- Yellow ground that makes the emergency stop button on a tug's blue lid easy to find.
- Datum: button centre, y toward the front of the tug.
- Button: 22 mm type with an anti-turn lug, standard hole 22.3 mm with a 3.2 mm notch reaching 12.95 mm from the centre. The red head is 30 mm across.
- The button clamps 6 mm at most; the lid is 4 mm thick there.
- At least 10 mm of yellow should show all round the head.
- Lid edges: straight at y = -62, then sloping from (-1, -62) to (-83, -25.5). A screw head of 11 mm diameter lies at (-73, -17).
- Wiped with workshop cleaners, brushed by sleeves. 120 a year.

A film is enough, because the button itself clamps it. I use self-adhesive yellow PET, 0.5 mm thick, cut by laser. With the lid that makes 4.5 mm under the button, inside its 6 mm limit. The colour is in the film, so wiping doesn't wear it off.

A triangle stands out from the round and square shapes on a vehicle. Its sides are 104 mm long. The hole sits 33 mm above the base, which leaves 28.5 mm to the two upper sides, so at least 13.5 mm of yellow shows beyond the red head.

The corner nearest the lid's sloping edge decides how large it can be. Rounded to 4 mm, it stays about 8 mm inside that edge, where sleeves are less likely to lift it. The hole has the same notch as the lid, so the button's lug also keeps the triangle straight.

CAD program (FreeCAD, mm):

```python
"""Stop legend. The yellow ground of the stop button."""

import math
import FreeCAD as App
import Part
from FreeCAD import Vector


def sin(degrees):
    return math.sin(math.radians(degrees))


LEGEND_SIDE = 104
LEGEND_R = 4
LEGEND_T = 0.5
LEGEND_DROP = 33
PANEL_HOLE, PANEL_KEY = 22.3, (3.2, 24.1)  # IEC 60947-5-1, with its key notch


def panel_hole():
    r = PANEL_HOLE / 2
    x = PANEL_KEY[0] / 2
    y = math.sqrt(r**2 - x**2)
    top = PANEL_KEY[1] - r
    arc = Part.Arc(Vector(-x, y, 0), Vector(0, -r, 0), Vector(x, y, 0)).toShape()
    key = Part.makePolygon([Vector(x, y, 0), Vector(x, top, 0), Vector(-x, top, 0), Vector(-x, y, 0)])
    return Part.Face(Part.Wire([arc] + key.Edges))


corners = [
    Vector(-LEGEND_SIDE / 2, -LEGEND_DROP, 0),
    Vector(LEGEND_SIDE / 2, -LEGEND_DROP, 0),
    Vector(0, LEGEND_SIDE * sin(60) - LEGEND_DROP, 0),
]
flat = Part.Face(Part.makePolygon(corners + corners[:1]))
legend = flat.extrude(Vector(0, 0, LEGEND_T))
legend = legend.makeFillet(LEGEND_R, [e for e in legend.Edges if e.BoundBox.ZLength > LEGEND_T / 2])
legend = legend.cut(panel_hole().extrude(Vector(0, 0, LEGEND_T)))

result = legend
Part.show(result)
```
